Sampled mine air passes four gas sensors in one small chamber, at up to 0.1 bar, inside a closed instrument box under steel covers. Each sensor has an M20 × 1.5 head with a 10 mm thread, an O-ring and a body 26 mm across; all four face the box's lid. Hoses join at the two ends with G1/8 fittings whose threads are 6 mm long. With the middle of the underside as datum, the chamber stands on two M3 standoffs, at 64 mm along and 11 across, and at the opposite point. The room is 180 mm long, 40 wide and 30 high. Two chambers are needed a year.

Four threads and a gas-tight passage are easiest in one solid block. I take 6061 flat bar, 150 × 32 × 25 mm: light, quick to drill and tap, and allowed here because steel covers it.

An 8.8 mm gallery runs from end to end, 10 mm above the underside, and opens into a G1/8 port at each end. It is drilled straight through, so a brush can clean it.

The sensor threads are 30 mm apart, so the 26 mm bodies have 4 mm between them. They are tapped 11 mm deep for the 10 mm heads. Their core holes go on to 15.5 mm and so break into the gallery, and the drill's point still leaves almost 4 mm of floor.

Two 3.4 mm holes take long M3 screws down to the standoffs. Lying at opposite corners, they pass clear of the ports and sensors.

CAD program (FreeCAD, mm):

```python
"""Sensor chamber."""

import math
import FreeCAD as App
import Part
from FreeCAD import Vector


def tan(degrees):
    return math.tan(math.radians(degrees))


X = Vector(1, 0, 0)
Z = Vector(0, 0, 1)
PITCH = {3: 0.5, 4: 0.7, 5: 0.8, 6: 1, 8: 1.25, 10: 1.5, 12: 1.5, 16: 1.5, 20: 1.5, 45: 1.5}
CLEAR = {3: 3.4, 4: 4.5, 5: 5.5, 6: 6.6, 8: 9, 10: 11, 12: 12.5, 16: 16.5, 32: 32.5, 45: 45.5}
G18 = 9.73
GALLERY_D = 8.8
PORT_DEPTH = 9
CHAMBER, SENSOR_PITCH, SENSOR_THREAD, SENSOR_TAP = (150, 32, 25), 30, 20, 11


# A place is a point and the way out of the material.
CHAMBER_SCREWS = [(Vector(i * 64, i * 11, 0), Z) for i in (-1, 1)]


def pierce(part, d, *places, reach=9):
    """Holes through a wall."""
    for point, way in places:
        part = part.cut(Part.makeCylinder(d / 2, 2 * reach, point - way * reach, way))
    return part


def bore(part, d, depth, *places):
    """Blind holes with a flat end."""
    for point, way in places:
        part = part.cut(Part.makeCylinder(d / 2, depth, point - way * depth, way))
    return part


def drill(part, d, depth, *places):
    """Blind holes that end in the drill's point."""
    part = bore(part, d, depth, *places)
    for point, way in places:
        part = part.cut(Part.makeCone(d / 2, 0, d / 2 / tan(59), point - way * depth, way * -1))
    return part


def tap(part, d, depth, *places):
    """Blind threads; the core hole goes three pitches deeper."""
    part = drill(part, round(d - PITCH[d], 1), depth + 3 * PITCH[d], *places)
    return bore(part, d, depth, *places)


def pipe_ports(part, *places):
    """G1/8 ports."""
    return bore(part, G18, PORT_DEPTH, *places)


def sensor_places():
    return [(Vector((i - 1.5) * SENSOR_PITCH, 0, CHAMBER[2]), Z) for i in range(4)]


def chamber_ports():
    return [(Vector(i * CHAMBER[0] / 2, 0, 10), X * i) for i in (-1, 1)]


chamber = Part.makeBox(*CHAMBER, Vector(-CHAMBER[0] / 2, -CHAMBER[1] / 2, 0))
chamber = tap(chamber, SENSOR_THREAD, SENSOR_TAP, *sensor_places())
chamber = pierce(chamber, GALLERY_D, (Vector(0, 0, 10), X), reach=CHAMBER[0])
chamber = pipe_ports(chamber, *chamber_ports())
chamber = pierce(chamber, CLEAR[3], *CHAMBER_SCREWS, reach=CHAMBER[2])

result = chamber.removeSplitter()
Part.show(result)
```
